To make a saw band run true, the operator turns a star knob behind the machine's head; its M10 stud, with a pitch of 1.5 mm, is threaded through the upper wheel's slide and tilts the axle. This part locks the stud by hand against vibration. Measured backwards from the slide's rear face, the frame's wall lies between 24 and 35 mm and has an upright slot 18 mm wide and 60 mm high, centred on the stud, and the star knob's shoulder stands at 70 mm, give or take 2.25 mm; the slide, with stud and lock, travels 17 mm down and 22 mm up. No tool should be needed, and the yearly number is 500.

A lock nut has to press on the slide, but fingers can only reach it behind the wall. So the nut becomes a long sleeve with a knob at its outer end.

The sleeve is 14 mm across, which leaves 2 mm on either side in the slot. The slot's height sets this size. At the top of the travel a sleeve of 16 mm needs 22 + 8 = 30 mm, exactly half the slot's height: a coat of paint or a slot cut slightly low makes it strike before the slide has finished its travel, and the stud takes the blow. At 14 mm it needs 22 + 7 = 29 mm, which leaves 1 mm. The wall round its bore is then 1.75 mm thick, and its end is chamfered by only 0.5 mm, so that a ring 1.25 mm wide presses on the slide.

The knob starts at 44 mm, 9 mm behind the wall, and ends at 58 mm. Backed off by two turns it reaches 61 mm and still stays 6.7 mm clear of the star knob at its deepest. It is 40 mm across and knurled, for a firm grip without a spanner.

Only the outer 22 mm are tapped M10. The 36 mm towards the slide are bored to 10.5 mm, which spares a tap from cutting 58 mm deep.

All of it is concentric, so it is turned from free-cutting bar and blackened.

CAD program (FreeCAD, mm):

```python
"""Tracking lock."""

import FreeCAD as App
import Part
from FreeCAD import Vector

TRACKING_LOCK = (40, 36, 44, 58)

d, tapped, knurled, end = TRACKING_LOCK
lead = 1


def turned(profile):
    """Revolves a half section (radius, z) about z."""
    points = [Vector(r, 0, z) for r, z in profile]
    face = Part.Face(Part.makePolygon(points + points[:1]))
    return face.revolve(Vector(0, 0, 0), Vector(0, 0, 1), 360)


lock = turned([
    (10.5 / 2, 0),
    (14 / 2 - lead / 2, 0),  # 14 across, to clear the end of the wall's slot by 1
    (14 / 2, lead / 2),
    (14 / 2, knurled),
    (d / 2, knurled),
    (d / 2, end - lead),
    (d / 2 - lead, end),
    (10 / 2, end),
    (10 / 2, tapped),
    (10.5 / 2, tapped),
])

result = lock
Part.show(result)
```
